Design the bearing piece on which a plastic idler wheel turns. The wheel's hub is 17.5 mm long. Its bore is 6.2 mm at the outer end and widens to 6.5 mm at the inner end, with 0.3 mm chamfers at both ends. An M4 screw runs through the middle. Its 7.2 mm head is on the outer side, and a 9 mm washer with a lock nut is on the inner side.

The screw must be tightened hard while the wheel stays free, with about 0.3 mm of end play. The wheel must not work its way over the screw head.

The track pulls with up to 28 N when it jams and the robot's weight adds 3.3 N. Normal speed is 170 rpm. It runs indoors among dust, and nobody will oil it. Each robot has two, so we need 40,000 a year.

The screw's clamping force has to bypass the wheel, so this is a rigid tube slightly longer than the hub: 17.8 mm against 17.5, which leaves the 0.3 mm of end play.

The outside is 6 mm, free in the hub's 6.2 mm bore. The 4.1 mm hole passes the M4 screw and leaves a wall of 0.95 mm. The screw head alone would overlap the chamfered hub bore by only 0.2 mm a side, so the outer end has a collar, 9 mm across and 0.8 mm thick, which overlaps it by 1.1 mm. The inner end has a 0.3 mm chamfer, so the wheel slides on easily.

C360 brass turns quickly from bar, and the whole part comes off in one clamping apart from facing the collar. Nickel plating finishes it. Average bearing pressure is 28.2 / (6 x 17.5) = 0.27 MPa, low enough to run dry against plastic.

The part in build123d (millimetres):

```python
"""Idler sleeve."""

from build123d import *

CORNER_R = 2
ROOT_R = 0.5
SPOKE_Z = 17.5
SLEEVE_D, SLEEVE_COLLAR_D, SLEEVE_COLLAR_H, END_PLAY = 6, 9, 0.8, 0.3
SLEEVE_L = SPOKE_Z + END_PLAY
SLEEVE_BORE = 4.1


def outline(points, rounded=(), radius=CORNER_R):
    """A polygon with the corners of these numbers rounded."""
    face = Face(Wire.make_polygon(points))
    corners = [face.vertices().sort_by_distance(points[k])[0] for k in rounded]
    face = face.fillet_2d(radius, corners) if corners else face
    return face if face.normal_at().Z > 0 else -face


def turned(profile, rounded=()):
    """Revolves (radius, z) points about Z."""
    revolve(Plane.XZ * outline(profile, rounded, ROOT_R), Axis.Z)


# the axle screw clamps it, and the wheel turns on it
r, collar, inner = SLEEVE_D / 2, SLEEVE_COLLAR_D / 2, SLEEVE_BORE / 2
with BuildPart() as sleeve:
    turned([(inner, 0), (r - 0.3, 0), (r, 0.3), (r, SLEEVE_L), (collar, SLEEVE_L), (collar, SLEEVE_L + SLEEVE_COLLAR_H), (inner, SLEEVE_L + SLEEVE_COLLAR_H)])

result = sleeve.part
```
